- Holds a 36 mm speaker, 5 mm deep and 9 g, in its round seat inside a toy robot's back.
- Two bosses of 5.2 mm diameter, with 2 mm pilot holes for 2.6 mm screws, stand 45 mm apart with the speaker centred between them. Their end faces are 2 mm beyond the speaker's magnet.
- A foam strip of 36 x 7 x 3 mm goes between this part and the magnet, to stop rattles.
- Allow 10 N at the middle, from the foam and from knocks.
- The speaker's solder tags are 12 mm off centre, square to the line of the bosses, and must stay free.
- 60,000 a year, fitted by hand with a screwdriver.

A plain bar across the magnet does the job: 52 mm long, 7 mm wide and 2.5 mm thick, with 3 mm corner radii. It is the same width as the foam, and its edge stays 8.5 mm from the line of the speaker's tags.

It rests on both bosses, so the 2 mm gap squeezes the 3 mm foam by a third. The screws can't crush the speaker, because they tighten against the bosses.

10 N at mid-span gives 10 × 45 / 4 = 113 N mm. The section of 7 × 2.5² / 6 = 7.3 mm³ then sees 15 MPa, which ABS takes without a rib.

It is injection moulded in a two-plate tool with 1° of draft. The two 2.9 mm holes clear the 2.6 mm screws.

CAD program (CadQuery, mm):

```python
"""Speaker clamp, drawn at its place in the robot, whose back is towards +Y. The bar lies along X with its middle at x = 0, z = 225.5; its face on the bosses is at y = 29.5."""

import cadquery as cq

WALL = 2
CLEAR_D = 2.9
FOAM_GAP = 2
PACK_Y = 38.5
SPEAKER_Z = 225.5
SPEAKER_H = 5
SPEAKER_SCREWS = ((-22.5, 225.5), (22.5, 225.5))
CLAMP_T = 2.5
CLAMP_Y = PACK_Y - WALL - SPEAKER_H - FOAM_GAP

x = SPEAKER_SCREWS[1][0]
outline = (
    cq.Sketch()
    .push([(0, SPEAKER_Z)])
    .rect(2 * (x + 3.5), 7)
    .reset()
    .vertices()
    .fillet(3)
)

result = (
    cq.Workplane("XZ", origin=(0, CLAMP_Y, 0))
    .placeSketch(outline)
    .extrude(CLAMP_T, taper=1)
    .cut(
        cq.Workplane("XZ", origin=(0, CLAMP_Y + 1, 0))
        .pushPoints(SPEAKER_SCREWS)
        .circle(CLEAR_D / 2)
        .extrude(5)
    )
)
```
